Each of a robot vacuum's two drive wheels needs a tyre that grips hard floor, carpet and the edges of sills up to 15 mm. The hard ABS hub is 18 mm wide. Measured from the axle, its rim has a radius of 30.3 mm at both faces, rising to 30.5 toward the middle, where a bead of radius 31.3 and 1.6 mm width runs round. The axle rides 34 mm above the floor, and the casing's roof is 35 mm above the axle. A wheel carries up to 13 N, more when somebody steps on the robot, and can stall at 0.6 N·m. Floors may be damp, gritty or hairy. The yearly need is 100,000 tyres.

Stall puts 0.6 N·m / 34 mm = 18 N on the tread, which a stretched-on band might not hold. TPE is injection-moulded directly over the hub, and the hub's bead keeps it from walking sideways. The rim is round and smooth, so little but the bond keeps the tyre from turning on it: the TPE must be a grade made to bond to ABS, which the common grades for PP don't.

The radius is 34 mm in the middle, falling by 0.12 mm toward the sides, with 1 mm chamfers at the edges. Two rows of 24 grooves, each 3.4 mm wide at the face and about 1.65 mm deep, leave lugs that can hook a sill. The rows are staggered by half a pitch, so one row has a lug where the other has a gap. An uncut rib 1.2 mm wide runs between them.

Under the grooves about 1 mm of rubber remains over the bead, and about 1.8 mm elsewhere. The grooves open toward the faces and narrow inward, so a mould parted between the rows draws straight off both sides.

The part in FreeCAD (millimetres):

```python
"""Tyre. Moulded over the hub, with two staggered rows of lugs."""

import math
import FreeCAD as App
import Part
from FreeCAD import Vector

DRAFT = 1
WHEEL_R, WHEEL_W, RIM_R, TREAD_LUGS = 34, 18, 30.5, 24


def rect(x0, x1, y0, y1, z):
    return Part.makePolygon([Vector(x0, y0, z), Vector(x1, y0, z), Vector(x1, y1, z), Vector(x0, y1, z), Vector(x0, y0, z)])


def drawn(x0, x1, y0, y1, z0, z1, draft=DRAFT):
    """A block from z0 to z1, narrowing by the mould's draft."""
    inset = abs(z1 - z0) * math.tan(math.radians(draft))
    return Part.makeLoft([rect(x0, x1, y0, y1, z0), rect(x0 + inset, x1 - inset, y0 + inset, y1 - inset, z1)], True, True)


def turned(*points):
    """Revolves an outline of (radius, z) about z."""
    corners = [Vector(r, 0, z) for r, z in (*points, points[0])]
    return Part.Face(Part.makePolygon(corners)).revolve(Vector(0, 0, 0), Vector(0, 0, 1), 360)


def rim_line():
    half = WHEEL_W / 2
    return [(RIM_R - 0.2, 0), (RIM_R, half - 1.2), (RIM_R + 0.8, half - 0.8), (RIM_R + 0.8, half + 0.8), (RIM_R, half + 1.2), (RIM_R - 0.2, WHEEL_W)]


half = WHEEL_W / 2
tyre = turned(*rim_line(), (WHEEL_R - 1, WHEEL_W), (WHEEL_R - 0.12, WHEEL_W - 1), (WHEEL_R, half), (WHEEL_R - 0.12, 1), (WHEEL_R - 1, 0))
for row, z in enumerate((0, WHEEL_W)):
    groove = drawn(WHEEL_R - 1.8, WHEEL_R + 2, -1.7, 1.7, z, half + (row - 0.5) * 1.2)
    grooves = [groove.rotated(Vector(0, 0, 0), Vector(0, 0, 1), 360 * (k + 0.25 + row / 2) / TREAD_LUGS) for k in range(TREAD_LUGS)]
    tyre = tyre.cut(grooves)

result = tyre
Part.show(result)
```
